Children will carry a full bottle by this handle, hooked over a finger or two, and will swing it. It is fixed in the crown of a hard plastic cover. Zero is the top of the crown, on the axis.

The crown is 2 mm thick and slightly arched, to a radius of 45 mm on its outside, with a round-ended slot 10.2 × 4.4 mm, its length running across the bottle. Below the slot there is free space to z −8, but a cross wall begins 5.8 mm in front of the axis. Above, you may rise to z 60.

The handle must hold 90 N straight up without coming through the slot. It should be soft against teeth and books, go in without tools or extra fasteners, and be too large for a 31.7 mm small-parts cylinder if it is ever pulled out. It is washed at 85 °C. We use one per bottle, 100,000 a year.

Silicone at 60 Shore A makes a soft loop that folds for assembly and springs back. The loop is 36.2 mm wide, with an opening 26.6 × 23 for a child's fingers, and rises about 36 mm above the crown.

Its section is 4.8 mm thick with well-rounded edges, about 19 mm². Two sides share the pull, so 90/(2 × 19) gives 2.4 MPa. Folded double, the loop measures about 37 mm², just under the slot's 41, so it can be pulled up from inside.

The stem is 10.6 × 4.8, slightly larger than the slot, and grips it. Beneath, a flange 23 × 10 mm follows the arch of the crown and bears on about 170 mm² round the slot. At 5 mm either side of the axis it clears the cross wall.

The ring is compression moulded, parted in the plane of the loop.

CAD program (FreeCAD, mm):

```python
"""Carry ring. Here z 0 lies 24.2 mm (DOME_H) below the top of the crown."""

import math
import FreeCAD as App
import Part
from FreeCAD import Vector

DOME_H, DOME_T, CROWN_R = 24.2, 2, 45
RING_W, RING_H, RING_D, RING_Z, STEM_W, STEM_FILLET = 36.2, 32.6, 4.8, 43.8, 10.6, 5.5
FLANGE_W, FLANGE_DEPTH, FLANGE_Z = 23, 10, 16.5

# bears on the dome's ceiling
ceiling = Part.makeSphere(CROWN_R - DOME_T, Vector(0, 0, DOME_H - CROWN_R))
r = FLANGE_DEPTH / 2
c = FLANGE_W / 2 - r
slot = Part.Wire([
    Part.LineSegment(Vector(-c, -r, FLANGE_Z), Vector(c, -r, FLANGE_Z)).toShape(),
    Part.Arc(Vector(c, -r, FLANGE_Z), Vector(c + r, 0, FLANGE_Z), Vector(c, r, FLANGE_Z)).toShape(),
    Part.LineSegment(Vector(c, r, FLANGE_Z), Vector(-c, r, FLANGE_Z)).toShape(),
    Part.Arc(Vector(-c, r, FLANGE_Z), Vector(-c - r, 0, FLANGE_Z), Vector(-c, -r, FLANGE_Z)).toShape(),
])
flange = Part.Face(slot).extrude(Vector(0, 0, DOME_H))
bottom_edges = [e for e in flange.Edges if e.BoundBox.ZMax < FLANGE_Z + 0.1]
flange = flange.makeFillet(1, bottom_edges).common(ceiling)

# the stem fillet touches the ellipse where its normal leans by `lean` from straight down
a, b = RING_W / 2, RING_H / 2
fillet_x = STEM_W / 2 + STEM_FILLET
lean = 0
for _ in range(30):
    h = math.hypot(a * math.sin(lean), b * math.cos(lean))
    lean = math.asin(fillet_x / (a**2 / h + STEM_FILLET))
fillet_z = RING_Z - (b**2 / h + STEM_FILLET) * math.cos(lean)
touch = math.atan2(a * math.sin(lean), b * math.cos(lean))


def on_fillet(angle):
    """Point on the right-hand stem fillet."""
    return fillet_x - STEM_FILLET * math.sin(angle), fillet_z + STEM_FILLET * math.cos(angle)


def ellipse(x_radius, z_radius):
    """Ellipse in the XZ plane, around the middle of the ring."""
    return Part.Ellipse(
        Vector(x_radius, 0, RING_Z), Vector(0, 0, RING_Z + z_radius), Vector(0, 0, RING_Z)
    )


mid_x, mid_z = on_fillet((lean + math.pi / 2) / 2)
end_x, end_z = on_fillet(lean)

stem_x, stem_z = STEM_W / 2, FLANGE_Z + 1
outer = ellipse(a, b)
outline = Part.Wire([
    Part.LineSegment(Vector(stem_x, 0, stem_z), Vector(stem_x, 0, fillet_z)).toShape(),
    Part.Arc(
        Vector(stem_x, 0, fillet_z), Vector(mid_x, 0, mid_z), Vector(end_x, 0, end_z)
    ).toShape(),
    Part.ArcOfEllipse(outer, touch - math.pi / 2, 0).toShape(),
    Part.ArcOfEllipse(outer, 0, 3 * math.pi / 2 - touch).toShape(),
    Part.Arc(
        Vector(-end_x, 0, end_z), Vector(-mid_x, 0, mid_z), Vector(-stem_x, 0, fillet_z)
    ).toShape(),
    Part.LineSegment(Vector(-stem_x, 0, fillet_z), Vector(-stem_x, 0, stem_z)).toShape(),
    Part.LineSegment(Vector(-stem_x, 0, stem_z), Vector(stem_x, 0, stem_z)).toShape(),
])
opening = Part.Wire([ellipse(a - RING_D, b - RING_D).toShape()])

depth = Vector(0, -RING_D / 2, 0)
half = Part.Face(outline).extrude(depth).cut(Part.Face(opening).extrude(depth))
ring = half.fuse(half.mirror(Vector(0, 0, 0), Vector(0, 1, 0))).removeSplitter()
rim_edges = [
    e
    for e in ring.Edges
    if abs(e.CenterOfMass.y) > RING_D / 2 - 0.1 and e.CenterOfMass.z > stem_z + 0.1
]
ring = ring.makeFillet(RING_D / 2 - 0.15, rim_edges).fuse(flange)

result = ring
Part.show(result)
```
